- Sits at each end of a permanent-magnet rotor and offers metal that can be drilled away to balance it.
- Shaft seat: 10.03 mm across.
- Rotor end: a flat steel yoke, 10 to 20 mm across, with a magnet ring round it, 26 mm outside. The part is bonded to this face.
- The rotor turns at 3,000 r/min in a stator bore of 26.8 mm.
- It must not lead the magnet's field from pole to pole.
- Room along the shaft: 1 mm at the front end, 1.6 mm at the rear.
- Two per motor, 6,000 a year.

Steel would short the magnet's poles at the ends, so the ring is non-magnetic. Brass C260 is dense, which makes each drilled hole count, and it stamps cleanly. A flat washer at 6,000 a year is a stamping, tumbled to take off the burr.

At 1 mm thick, a 3 mm hole through the ring removes about 0.06 g. At 8 mm from the axis, over the yoke and clear of the magnet, that corrects 0.48 g mm.

The outside is 25.4 mm, 0.3 mm inside the magnet's surface all round, so a ring bonded slightly off centre still doesn't enter the air gap. The bore is 10.2 mm and slides over the shaft seat without scraping it.

The part in CadQuery (millimetres):

```python
"""Balance ring."""

import cadquery as cq

SHEET = 1
ROTOR = 26
YOKE_BORE = 10


def bushing(outside, inside, length):
    return cq.Workplane("XY").circle(outside / 2).circle(inside / 2).extrude(length)


BALANCE_SIZES = (ROTOR - 0.6, YOKE_BORE + 0.2, SHEET)

result = bushing(*BALANCE_SIZES)
```
